Fitters trim a stage's zero by squeezing a return spring a little more or less. Your part is what they turn.

It runs in a bronze barrel. With the frame's face as zero and outwards positive, the barrel reaches from −5 to 11 mm and is 9 mm across outside the frame, 6 mm inside. From its outer end it has an M5 × 0.25 thread 6.2 deep, then a 3.7 mm bore. The spring's end cup, 3.8 mm across, has its floor at −7 in the middle setting. The spring pushes outwards with 60 to 104 N.

Travel must end 0.4 mm each way on solid stops, and the part must never come out. Inside the frame, a pocket 7.6 mm wide from −4.7 to −7.7 is open from above during assembly. An M2 lock screw presses on the part at 2.6.

Outside, stay within 24 mm of the face and 14 mm diameter. It should turn with fingers or a screwdriver. 200 a year.

The job wants fine feel, a hard tip and two stops. One turned and hardened piece of 420 stainless does it, with the nose ground to 3.65 mm for the 3.7 bore.

- **Inward stop:** the knob's face stands 0.4 mm off the barrel's end.
- **Outward stop:** a groove 2.3 mm across takes a 0.6 mm retaining clip, pushed on from above, 0.4 mm behind the barrel's inner end. It also keeps the screw in.
- **Thread:** M5 × 0.25 with 4.3 mm of useful length, about 17 turns. The 0.8 mm of travel is 3.2 turns. Reliefs at both ends let the thread run out.
- **Lock:** the nose is plain at 2.6 mm, so the lock screw marks no thread.

At 104 N and a friction of 0.15, thread and tip take about 104 × (0.25 / 2π + 0.15 × 2.4 / cos 30° + 0.15 × 1.2) = 66 N mm, or 15 N at the rim of a 9 mm knob: easy for fingers. The knob is 9.1 mm long with 24 flutes, and a 0.6 mm slot takes a screwdriver. It ends at 20.5 mm.

The part in build123d (millimetres):

```python
"""Adjuster screw. z runs outwards from the frame's face; the places named X count from the stage's middle, HALF further in."""

from build123d import *

SIZE = 60
HALF = SIZE / 2
EDGE = 0.3
LEAD_IN = 0.2
SLOT = 2.2
LEAF_W = 1.6
LEAF_ROOM = LEAF_W / 2 + SLOT
LEAF_X = 16.2
ARM_X = LEAF_X - LEAF_ROOM  # the face that the spring bears on
SPRING_FITTED = 8.8
PLUNGER_T = 1.3
PLUNGER_CUP_DEEP = 0.4
PLUNGER_SEAT = 1.2
SPRING_X0 = ARM_X - PLUNGER_SEAT + PLUNGER_T
SPRING_X1 = SPRING_X0 + SPRING_FITTED
BARREL_END = 11
SPIGOT_L = 5
FINE_D = 5
NOSE_D = 3.65
NOSE_X = SPRING_X1 + PLUNGER_T - PLUNGER_CUP_DEEP
NOSE_RELIEF_D, NOSE_RELIEF_L = 3.3, 1.5
KNOB_D, KNOB_END, KNOB_EDGE = 9, 20.5, 0.6
KNOB_GAP = 0.4  # inward the knob meets the barrel, and as far outward the clip does
CLIP_GROOVE_D = 2.3
CLIP_T = 0.6
CLIP_PLAY = 0.05
CLIP_Z = -SPIGOT_L - KNOB_GAP - CLIP_T
FINE_L, FINE_RELIEF_D, FINE_RELIEF_L = 5.8, 4.5, 1.5
KNOB_SLOT_W = 0.6
KNOB_SLOT_DEEP = 1
KNURL_TEETH, KNURL_DEEP, KNURL_R = 24, 0.2, 1  # a cut straight knurl
DOWN = (Align.CENTER, Align.CENTER, Align.MAX)


def turned(profile):
    """A piece revolved about z from (radius, z) corners."""
    with BuildPart() as piece:
        with BuildSketch(Plane.XZ):
            Polygon(*profile, align=None)
        revolve(axis=Axis.Z)
    return piece.part


KNOB_Z = BARREL_END + KNOB_GAP
NOSE_Z = NOSE_X - HALF
KNURL_CENTRES = KNOB_D / 2 - KNURL_DEEP + KNURL_R

r, nose, groove, fine, relief = KNOB_D / 2, NOSE_D / 2, CLIP_GROOVE_D / 2, FINE_D / 2, FINE_RELIEF_D / 2
start = KNOB_Z - FINE_L
with BuildPart() as screw:
    add(turned([(0, NOSE_Z), (nose - LEAD_IN, NOSE_Z), (nose, NOSE_Z + LEAD_IN), (nose, CLIP_Z), (groove, CLIP_Z),
                (groove, CLIP_Z + CLIP_T + CLIP_PLAY), (nose, CLIP_Z + CLIP_T + CLIP_PLAY), (nose, start - NOSE_RELIEF_L),
                (NOSE_RELIEF_D / 2, start - NOSE_RELIEF_L), (NOSE_RELIEF_D / 2, start), (fine - EDGE, start), (fine, start + EDGE),
                (fine, KNOB_Z - FINE_RELIEF_L), (relief, KNOB_Z - FINE_RELIEF_L), (relief, KNOB_Z), (r - EDGE, KNOB_Z), (r, KNOB_Z + EDGE),
                (r, KNOB_END - KNOB_EDGE), (r - KNOB_EDGE, KNOB_END), (0, KNOB_END)]))
    with BuildSketch(Plane.XY.offset(KNOB_Z)), PolarLocations(KNURL_CENTRES, KNURL_TEETH):
        Circle(KNURL_R)
    extrude(amount=KNOB_END - KNOB_Z, mode=Mode.SUBTRACT)
    with Locations((0, 0, KNOB_END)):
        Box(KNOB_SLOT_W, 2 * KNOB_D, KNOB_SLOT_DEEP, align=DOWN, mode=Mode.SUBTRACT)

result = screw.part
```
